A tilting head needs its right-hand pivot, 400 a year. Measure outward from the head's end plate, which is 8 mm thick with a 20 mm centre hole and four M6 threads on a 44 mm circle.

A gear sector, half a ring with a 60 mm bore, lies round one side of the pivot from 0 to 29 mm, and the pivot must centre it. Next comes a fixed bronze bush of 25 mm bore: its flange face is at 38 mm, and it carries load only between 46 and 54 mm. The fixed boss round it also ends at 54 mm. A dial, held by one M8 screw, must turn with the pivot just outside the boss.

The head swings 92 degrees by hand. Normal side load is about 1 kN; a forced end stop gives 7 kN.

One turned piece in C45 keeps spigot, sector seat and journal on one axis. A 7 mm spigot centres it in the end plate. The 60 mm flange, 12 mm thick, centres the sector and takes four M6 screws inside the sector's bore. As half a ring, the sector must be held against the flange while its own screws are tightened. The screw heads reach in to 34 mm diameter, so the neck is 32 mm.

At a forced stop, 7 kN act at 50 mm. At the neck's root that gives 7,000 x 38 / 3,217 = 83 MPa, and at the journal's shoulder about 57 MPa. C45 has ample reserve.

The shoulder stops at 37.7 mm, which leaves 0.3 mm of end play at the bush. The journal is 24.94 mm and ends at 54.8 mm, so the dial clears the boss by 0.8 mm. Its end is tapped M8, 16 mm deep. The surface is blackened.

CAD program (CadQuery, mm):

```python
"""Right trunnion."""

from math import hypot
import cadquery as cq

RUN = 0.06  # play of a journal
PILOT = 0.04  # play of a spigot
LEAD_IN = 0.5
PITCH = {3: 0.5, 4: 0.7, 5: 0.8, 6: 1, 8: 1.25, 10: 1.5}
TAP_DRILL = {4: 3.3, 5: 4.2, 6: 5, 8: 6.8, 10: 8.5}
CLEAR = {3: 3.2, 4: 4.5, 5: 5.5, 6: 6.6, 8: 9, 10: 10.5}
PLATE = 4
SPAN = 304  # between the uprights
RIGHT_BOSS_T = 10
JOURNAL = 25
BUSH_FLANGE_T = 2
CRADLE_RIGHT = 112
END_T = 8
TRUNNION_SPIGOT, TRUNNION_FLANGE, TRUNNION_NECK, TRUNNION_PCD = 20, 60, 32, 44
RIGHT_FLANGE_T = 12
END_PLAY = 0.3
DIAL_GAP = 0.8
DIAL_THREAD = 16


def contour(corners):
    """The (diameter, z) points of a turned outline; a third number at a corner is its chamfer."""
    points = []
    for k, (d, z, *size) in enumerate(corners):
        if not size:
            points.append((d, z))
            continue
        for other in (corners[k - 1], corners[(k + 1) % len(corners)]):
            share = size[0] / hypot((other[0] - d) / 2, other[1] - z)
            points.append((d + (other[0] - d) * share, z + (other[1] - z) * share))
    return points


def turned(corners):
    return (
        cq.Workplane("XZ")
        .polyline([(d / 2, z) for d, z in contour(corners)])
        .close()
        .revolve(360, (0, 0), (0, 1))
    )


def drill_depth(size, thread):
    return thread + 2 * PITCH[size]


def tapped(size, thread):
    """The room of a blind tapped hole, from z = 0 downward."""
    core, depth = TAP_DRILL[size], drill_depth(size, thread)
    return turned([(0, 0), (size, 0), (size, -thread), (core, -thread), (core, -depth), (0, -depth - 0.3 * core)])


def trunnion_outline(end_x, flange, boss):
    shoulder = SPAN / 2 - BUSH_FLANGE_T - END_PLAY - end_x
    tip = SPAN / 2 + PLATE + boss + DIAL_GAP - end_x
    return [
        (0, 1 - END_T), (TRUNNION_SPIGOT - PILOT, 1 - END_T, LEAD_IN), (TRUNNION_SPIGOT - PILOT, 0),
        (TRUNNION_FLANGE - PILOT, 0, LEAD_IN), (TRUNNION_FLANGE - PILOT, flange, LEAD_IN), (TRUNNION_NECK, flange),
        (TRUNNION_NECK, shoulder, LEAD_IN), (JOURNAL - RUN, shoulder), (JOURNAL - RUN, tip, 1), (0, tip),
    ]


RIGHT_TRUNNION = trunnion_outline(CRADLE_RIGHT, RIGHT_FLANGE_T, RIGHT_BOSS_T)
DIAL_AT = RIGHT_TRUNNION[-1][1]

trunnion_screws = (
    cq.Workplane("XY")
    .polarArray(TRUNNION_PCD / 2, 45, 360, 4)
    .circle(CLEAR[6] / 2)
    .extrude(RIGHT_FLANGE_T)
)

result = (
    turned(RIGHT_TRUNNION)
    .cut(trunnion_screws)
    .cut(tapped(8, DIAL_THREAD).translate((0, 0, DIAL_AT)))
)
```
